A winch drum turns on this fixed axle piece, which an M10 bolt clamps between two steel walls 90 mm apart. The drum's hub has a 16 mm bore and ends 0.4 mm short of each wall. A 3 mm grease hole enters the bore 16.5 mm from one wall. The rope pulls sideways with up to 8.8 kN, anywhere from 15 to 55 mm from the other wall. Turning is slow, and the winch stands outdoors. The drum must stay free however hard the bolt is tightened. The yearly need is 50,000.

The piece must take the bolt's clamping itself, so it is exactly 90 mm long and the hub keeps its 0.8 mm of end play. It is turned from 42CrMo4 tube, bought quenched and tempered, and parted off. The 10.5 mm bore passes the bolt.

The outside is 15.8 mm, 0.2 mm under the hub's bore. It bears on a 13 mm land at each end. Between them a waist of 15 mm diameter forms a grease chamber, which the hub's grease hole opens into. Short ramps join waist and lands.

With the rope at its outermost turn, one land carries about 7.8 kN. Over the 12.6 mm inside the hub that is 39 MPa, acceptable for slow, greased steel. The bending stress in the waist beside that land is about 180 MPa. The clamping adds to it: an M10 bolt of class 8.8 can pull about 37 kN before it yields, which puts 410 MPa on the waist's 90 mm². Together that is 590 MPa, and normalised C45 yields at about 340 MPa, so in that steel a hard-tightened bolt could crush the waist, use up the hub's end play and bind the drum. The tube is therefore 42CrMo4, quenched and tempered to a yield of at least 750 MPa. Even at the bolt's rated breaking load of 46 kN the sum is 690 MPa, which this steel bears. Both ends are alike, so it can't be fitted the wrong way round.

The part in FreeCAD (millimetres):

```python
"""Sleeve, of 42CrMo4 quenched and tempered to a yield of at least 750 MPa."""

import FreeCAD as App
import Part
from FreeCAD import Vector

WIDTH = 98
WALL = 4
INSIDE = WIDTH - 2 * WALL
SLEEVE_D, SLEEVE_BORE = 15.8, 10.5
WAIST_D, SLEEVE_LAND, WAIST_RAMP = 15, 13, 2  # the sleeve's waist is packed with grease

half = [(SLEEVE_BORE / 2, 0), (SLEEVE_D / 2, 0), (SLEEVE_D / 2, SLEEVE_LAND), (WAIST_D / 2, SLEEVE_LAND + WAIST_RAMP)]

points = [Vector(r, 0, z) for r, z in half + [(r, INSIDE - z) for r, z in reversed(half)]]
profile = Part.Face(Part.makePolygon(points + points[:1]))
result = profile.revolve(Vector(0, 0, 0), Vector(0, 0, 1), 360)

Part.show(result)
```
